On the two rotors of a drone that turn anticlockwise from above, something must hold the propeller down and finish the hub neatly.

From the rotor rises an M5 right-hand stud, of which 5.95 mm stands above a disc spring. The spring is 10 mm across with a 5.2 mm bore, and its upper, inner edge must be pressed flat enough to keep 330 N on the hub. Torque goes through the hub itself, not through your piece. Owners change propellers in the field and carry a 2 mm pin rather than a spanner. The rotor runs at 8,000 rpm, so balance matters. Annual need: 10,000.

At 8,000 rpm a round body is the simplest way to balance, so this is turned from aluminium 6061-T6 bar with no hexagon. It is 11.5 mm across, enough to cover the 10 mm spring, and 14 mm high, with a 2 mm straight skirt below a pointed curve.

The blind M5 thread is 7.3 mm deep. The stud enters by 5.95 mm, which leaves 1.35 mm, so the nut presses the spring and never bottoms on the stud.

A cross hole at 10.8 mm height takes the owner's pin. It is 2.2 mm, because a 2 mm hole would be the same size as the pin and leave no clearance to slide it in by hand. It passes through the axis, so it doesn't upset the balance, and it lies just above the end of the tapping drill. The body there is still 6.8 mm across, which leaves 2.3 mm on each side of the hole.

The part in build123d (millimetres):

```python
"""Spinner nut."""

import math
from build123d import *

STUD_D = 5
NUT_D, NUT_H, NUT_SKIRT, NUT_TIP_D, TOMMY_D, TOMMY_Z = 11.5, 14, 2, 2, 2.2, 10.8  # the cross hole clears a 2 mm pin
NUT_THREAD_L, NUT_DRILL, NUT_DRILL_L = 7.3, 4.2, 8.5
OGIVE_R = ((NUT_H - NUT_SKIRT) ** 2 + ((NUT_D - NUT_TIP_D) / 2) ** 2) / (NUT_D - NUT_TIP_D)

with BuildPart() as nut:
    with BuildSketch(Plane.XZ):
        with BuildLine():
            Polyline((NUT_TIP_D / 2, NUT_H), (0, NUT_H), (0, NUT_DRILL_L + NUT_DRILL / 2 / math.tan(math.radians(70))), (NUT_DRILL / 2, NUT_DRILL_L), (NUT_DRILL / 2, NUT_THREAD_L),
                     (STUD_D / 2, NUT_THREAD_L), (STUD_D / 2, 0), (NUT_D / 2, 0), (NUT_D / 2, NUT_SKIRT))
            RadiusArc((NUT_D / 2, NUT_SKIRT), (NUT_TIP_D / 2, NUT_H), -OGIVE_R)
        make_face()
    revolve(axis=Axis.Z)
    with Locations((0, 0, TOMMY_Z)):
        Cylinder(TOMMY_D / 2, NUT_D, rotation=(90, 0, 0), mode=Mode.SUBTRACT)

result = nut.part
```
